- Joins a toy robot's arm to its torso, lets it turn all round by hand, and gives it a click every 30°.
- Datum: the arm's inner face; Z runs outward along the shoulder's axis.
- Torso: two shells close round the hub. Their ribs, with a Ø8.4 bore, have an inner face at Z −12.4; the torso's side ends at Z −0.4.
- Arm: a socket Ø6.9 with two flats 5.7 apart, at least 14 deep from Z 0; cemented.
- Click tongue: 3 wide, at Z −15.6 to −12.6. Its pointed nose rests 6.25 from the axis when free and can lift to 7.5; its beam lies 8.1 from the axis.
- A child pulls the arm outward with 50 N.
- Two per toy: 200,000 a year.

The shells close round the hub, so it can have a head at the inner end that never has to pass through the bore. I use a Ø15 flange, 3 mm thick, which bears on the ribs with 0.2 mm of play. Twelve notches, 0.9 mm deep, in its edge give the 30° clicks. The free nose reaches 0.35 mm deeper than a notch, so the tongue always presses and the arm does not rattle.

A Ø8 neck turns in the bore. Beyond it a key, Ø6.8 with flats 5.6 mm apart and 11.8 mm long, enters the arm and carries the turning load, so the cement only has to hold against pull.

A tapered hole from the flange end keeps the walls of neck and key near 2 mm and free of sinks. The key's remaining 26 mm² sees 50 / 26 = 1.9 MPa. ABS is ample, and tough enough for the clicking edge.

CAD program (FreeCAD, mm):

```python
"""Shoulder hub."""

import FreeCAD as App
import Part
from FreeCAD import Vector
from math import cos, radians, sin, tan

FINE_DRAFT = 0.6
PLAY = 0.2  # running play of moulded pieces
ARM_X = 49.4
DRUM_L = 15.8
HUB_D, HUB_RIB_X, CLICK_D, CLICK_W, CLICKS, CLICK_DEEP = 8, 37, 15, 3, 12, 0.9


def onward(point, length, angle):
    return point[0] + length * cos(radians(angle)), point[1] + length * sin(radians(angle))


def prism(points, z0, z1):
    corners = [Vector(x, y, z0) for x, y in points]
    face = Part.Face(Part.makePolygon(corners + corners[:1]))
    return face.extrude(Vector(0, 0, z1 - z0))


def round_post(d, z0, z1, taper):
    """A round post, true at z0, drawn in by the taper toward z1 above it."""
    height = z1 - z0
    return Part.makeCone(d / 2, d / 2 - height * tan(radians(taper)), height, Vector(0, 0, z0))


def hub_key(height, taper, edge):
    """A round key with two flats, drawn in toward its top, where its edge is rounded."""
    # the seam of the cone is turned to a flat, where it is cut away
    body = round_post(HUB_D - 1.2, 0, height, taper).rotated(Vector(0, 0, 0), Vector(0, 0, 1), 90)
    x, y0 = -HUB_D / 2, (HUB_D - 2.4) / 2
    y1 = y0 - height * tan(radians(taper))
    corners = [Vector(x, -y0, 0), Vector(x, y0, 0), Vector(x, y1, height), Vector(x, -y1, height)]
    flats = Part.Face(Part.makePolygon(corners + corners[:1])).extrude(Vector(HUB_D, 0, 0))
    key = body.common(flats).removeSplitter().Solids[0]
    return key.makeFillet(edge, [e for e in key.Edges if e.CenterOfMass.z > height - 0.01])


inner = HUB_RIB_X - PLAY - ARM_X
r, pitch = CLICK_D / 2, 360 / CLICKS
teeth = [onward((0, 0), radius, 90 + k * pitch + turn) for k in range(CLICKS) for radius, turn in ((r, -8), (r - CLICK_DEEP, 0), (r, 8))]
hub = prism(teeth, inner - CLICK_W, inner)
hub = hub.fuse(round_post(HUB_D + 0.1, inner, 0, FINE_DRAFT))
hub = hub.fuse(hub_key(DRUM_L - 4, FINE_DRAFT, 0.4))
hub = hub.cut(round_post(3.6, inner - CLICK_W, DRUM_L - 5.5, 1.2))

result = hub.removeSplitter()
Part.show(result)
```
